Archive boxes ride upright in a rack whose seat and back lean 15° backward. Your part separates two neighbouring boxes, and a gripper has to get past it.

Measure along the leaned axes, from the rack's front foot. The seat is 75 mm up and the back 213 mm deep, reaching 382 mm up; the bend between them has a 3 mm inside radius. The seat and back are aluminium sheet.

Boxes are 310 high, 220 deep and up to 45 thick, at a pitch of 52.6 mm. They weigh 3 kg. The gripper's two fingers lie along a box's sides, 4 mm thick with their pads. They reach up to 97 mm past the spine, which stands 7 mm ahead of the rack's front, between 193 and 282 mm up.

Each robot has eight, so 480 a year.

A 45 mm box with a finger on each side is 53 mm thick, more than the whole pitch. The fingers must therefore pass through the divider's plane, which means a notch.

I cut the divider from 3 mm 5052 aluminium sheet. It leaves 49.6 mm for each box and welds to the aluminium seat and back. It is flat, so the laser does all the forming; the rack is coated as one piece.

The notch is 107 mm deep, while the fingertips reach 90 mm behind the front. It runs from 137 to 334 mm up, at least 52 mm beyond the fingers above and below, so the arm needn't enter exactly. The tongues left above and below still guide the box near its top and bottom.

The notch's inner corners have a 16 mm radius, and the front corners above the seat 3 mm, so card doesn't catch. The lower rear corner has 5 mm, to clear the bend.

The model, in OpenSCAD:

```openscad
// Rack divider, drawn lying flat. The origin is the rack's front foot, x runs level to the rear,
// y is up in the rack, and z = 0 is the middle of the sheet.

$fn = 96;

RACK_T = 3;
RACK_LEAN = 15;
RACK_H = 382;
RACK_SEAT = 75;
RACK_DEPTH = 213;
RACK_NOTCH = [107, 137, 334];  // deep, low, high
RACK_NOTCH_R = 16;

function unit(v) = v / norm(v);

// The points of a square corner at p, rounded by r, between its neighbours a and b.
function rounded(p, a, b, r) =
    let (u = unit(a - p), v = unit(b - p), steps = $fn / 4)
    r == 0 ? [p] : [
        for (i = [0 : steps])
            let (t = 90 * i / steps)
            p + r * (u * (1 - sin(t)) + v * (1 - cos(t)))
    ];

// A face from square corners [a, b, radius].
module outline(corners) {
    n = len(corners);
    points = [for (c = corners) [c[0], c[1]]];
    polygon([
        for (k = [0 : n - 1])
            each rounded(points[k], points[(k + n - 1) % n], points[(k + 1) % n], corners[k][2])
    ]);
}

// Leans a face drawn as so deep behind the rack's sloping front and so high up it.
module leaning() {
    rotate(-RACK_LEAN) children();
}

function rack_front() =
    let (deep = RACK_NOTCH[0], low = RACK_NOTCH[1], high = RACK_NOTCH[2]) [
        [0, RACK_H, 3],
        [0, high, 3],
        [deep, high, RACK_NOTCH_R],
        [deep, low, RACK_NOTCH_R],
        [0, low, 3]
    ];

module divider() {
    linear_extrude(height = RACK_T, center = true)
        leaning()
            outline(concat(
                [[0, RACK_SEAT, 0], [RACK_DEPTH, RACK_SEAT, 5], [RACK_DEPTH, RACK_H, 0]],
                rack_front()
            ));
}

divider();
```
